On a four-pole alternator rotor the pole shoes hold the long sides of the field coils. The coils' ends stick out past the core, and nothing holds them against centrifugal force. This part must, one for each pole.

- Datum: the core's end faces, 400 mm apart.
- Each pole shoe has a window right through it, 80.8 mm wide and 12.8 mm high, just outside the coil, with its middle 158 mm from the shaft's axis. The window lies in the path of the pole's field.
- The coil's ends lie between 19.5 and 50 mm outside the core.
- A balance ring is fixed at each end, 52 mm outside the core, by one M6 bolt in the middle of the window's section. The bolt reaches 10 mm past the ring.
- At 2,250 rpm each coil end pulls outward with an estimated 11 kN, 34.5 mm from the core.
- The finished rotor is impregnated with varnish.
- 600 a year.

One straight bar through the shoe holds both ends of a coil, and the two pulls balance across the core. It is sawn from bright flat bar, 80 x 12 mm and 504 mm long.

- **Strength:** each overhang of the bar weighs 0.39 kg, and at 2,250 rpm it adds a pull of 3.4 kN, 26 mm from the core. At the core's edge the bar bends at (11,000 x 34.5 + 3,440 x 26) / 1,920 mm3 = 244 MPa. S355 leaves a factor of 1.45, where S235 would yield. A 10 mm bar would reach 340 MPa.
- **Magnetic steel:** the window is a hole in the pole's field. Ordinary steel fills it and carries the flux on, which stainless steel wouldn't.
- **Fit:** bright bar is true enough to slide in with 0.4 mm of play on each side, and the varnish fills that.
- **Ends:** each has an M6 thread, 16 mm deep, for the balance ring. The thread leaves only 3 mm of steel above and below, but it stays 36 mm away from the core, where the bar bends little.

The part in CadQuery (millimetres):

```python
"""Coil support. It lies through the pole shoe and over both ends of the coil, which pull with 11 kN each at 2250 rpm. With its own pull it bends at 244 MPa.

x = 0 is the face of the engine's flywheel housing, so the core's end faces lie at x = 380 and 780. z = 0 is the shaft's axis.
"""

import cadquery as cq

CORE_X = 380
CORE_L = 400
SHOE_AT = 152
COIL_T = 31
POLE_END_L = 16
DAMPER_T = 3
SUPPORT = (80, 12)
SUPPORT_OVER = DAMPER_T + POLE_END_L + COIL_T + 2
BALANCE_R = SHOE_AT + SUPPORT[1] / 2

support = (
    cq.Workplane("XY", origin=(CORE_X + CORE_L / 2, 0, BALANCE_R))
    .box(CORE_L + 2 * SUPPORT_OVER, *SUPPORT)
    .faces(">X").workplane(centerOption="CenterOfMass").hole(6, 16)
    .faces("<X").workplane(centerOption="CenterOfMass").hole(6, 16)
)

result = support
```
